- Two square steel tubes telescope to set a machine's height. This part gives the inner one a firm, clean seat in one corner of the outer one.
- Outer tube: 93 mm inside, inner corner radius 4.5 mm.
- Inner tube: 90 mm outside, corner radius 8 mm. Once clamped it should stand centred.
- Two screws in the opposite corner, 42 and 199 mm above the outer tube's mouth, press the inner tube diagonally with 10 kN each, for months.
- Bending of the leg can add about 20 kN at either height.
- At full extension as little as 234 mm of the inner tube remains inside.
- The inner tube slides past when the height is changed. Rain and grit get in.
- 12 a year.

Centring the inner tube fixes the thickness: (93 − 90) / 2 = 1.5 mm. The standing force rules out a plastic strip, which would creep and let the leg work loose. Painted steel would be scraped bare and rust. Stainless sheet, 1.5 mm thick, avoids both.

It is one laser-cut strip with one bend. The inside radius is 5 mm, so the inner tube's 8 mm corner never touches the bend and the load goes through the flats. The outside radius of 6.5 mm likewise clears the outer tube's 4.5 mm corner. Each flange ends where the inner tube's flat face ends, 37 mm past the centre line.

The height is 240 mm from the mouth, which backs both screws and all of the shortest overlap. Even 30 kN, or 21 kN on each flange, is only 7 MPa over a patch 74 × 40 mm. The strip is glued in, because the clamping force holds it in service.

CAD program (FreeCAD, mm):

```python
"""Leg liner."""

import FreeCAD as App
import Part
from FreeCAD import Vector

LEG_W = 100
LEG_WALL = 3.5
INNER_W = 90
INNER_R = 8
LINER_T, LINER_H, LINER_R = (LEG_W - INNER_W) / 2 - LEG_WALL, 240, 5  # in the opposite corner, so that the clamped leg stands centred


def bent_section(points, thickness, radius):
    """A strip with one square bend, seen on edge; the points lie on its middle."""
    start, corner, end = points
    u = (start - corner).normalize()
    v = (end - corner).normalize()
    diagonal = (u + v).normalize()
    centre = corner + (u + v) * (radius + thickness / 2)
    half = thickness / 2
    outer = radius + thickness

    # outer side, from start to end
    a, b = start - v * half, centre - v * outer
    c, d = centre - u * outer, end - u * half
    # inner side, from end to start
    e, f = end + u * half, centre - u * radius
    g, h = centre - v * radius, start + v * half

    return Part.Face(Part.Wire([
        Part.LineSegment(a, b).toShape(),
        Part.Arc(b, centre - diagonal * outer, c).toShape(),
        Part.LineSegment(c, d).toShape(),
        Part.LineSegment(d, e).toShape(),
        Part.LineSegment(e, f).toShape(),
        Part.Arc(f, centre - diagonal * radius, g).toShape(),
        Part.LineSegment(g, h).toShape(),
        Part.LineSegment(h, a).toShape(),
    ]))


LINER_OUT, LINER_END = LEG_W / 2 - LEG_WALL, INNER_W / 2 - INNER_R

middle = LINER_OUT - LINER_T / 2
points = [Vector(-LINER_END, -middle, 0), Vector(middle, -middle, 0), Vector(middle, LINER_END, 0)]
liner = bent_section(points, LINER_T, LINER_R).extrude(Vector(0, 0, LINER_H))

result = liner
Part.show(result)
```
